The belt tension of a tracked robot is set by sliding a slotted strut along the outside of the hull. Two bolts lock the strut; this part takes their threads on the inside.

- Two M8 x 30 bolts, 38 mm apart, come from outside through a washer of 1.6, the 10 mm strut and a 6 mm aluminium hull plate with 9 mm holes.
- The mechanic slackens and tightens both from outside. Nobody can reach in to hold anything.
- The bolts are loosened and tightened again at every belt change.
- Inside the hull a sloping sheet runs parallel to the line of the holes, 25 mm to one side.
- 20 pieces a year, for a dry interior.

Two loose nuts would spin, as no one can hold them. One plate with both threads can't turn, because each bolt stops it from turning about the other.

It is 62 x 24 mm, with the holes 12 mm from every near edge. That leaves 13 mm to the sloping sheet. The thickness is 10 mm: the bolts reach 12.4 mm past the hull plate, so they fill the whole thread, 1.25 times their diameter, and come out by 2.4 mm.

I use mild steel S235, since threads in the thin aluminium hull would wear with each belt change. The outline and the two holes are laser-cut, then the holes are tapped M8 and the plate is zinc-plated. Corners of 5 mm radius finish the outline.

The model, in CadQuery:

```python
"""Nut plate. Inside the hull, so that the strut is slackened from outside."""

import cadquery as cq

STRUT = (166, 56, 10)
STRUT_BOLTS = (92, 130)

result = (
    cq.Workplane("XY")
    .center((STRUT_BOLTS[0] + STRUT_BOLTS[1]) / 2, 0)
    .rect(STRUT_BOLTS[1] - STRUT_BOLTS[0] + 24, 24)
    .extrude(STRUT[2])
    .edges("|Z")
    .fillet(5)
    .cut(
        cq.Workplane("XY")
        .pushPoints([(x, 0) for x in STRUT_BOLTS])
        .circle(8 / 2)
        .extrude(STRUT[2])
    )
)
```
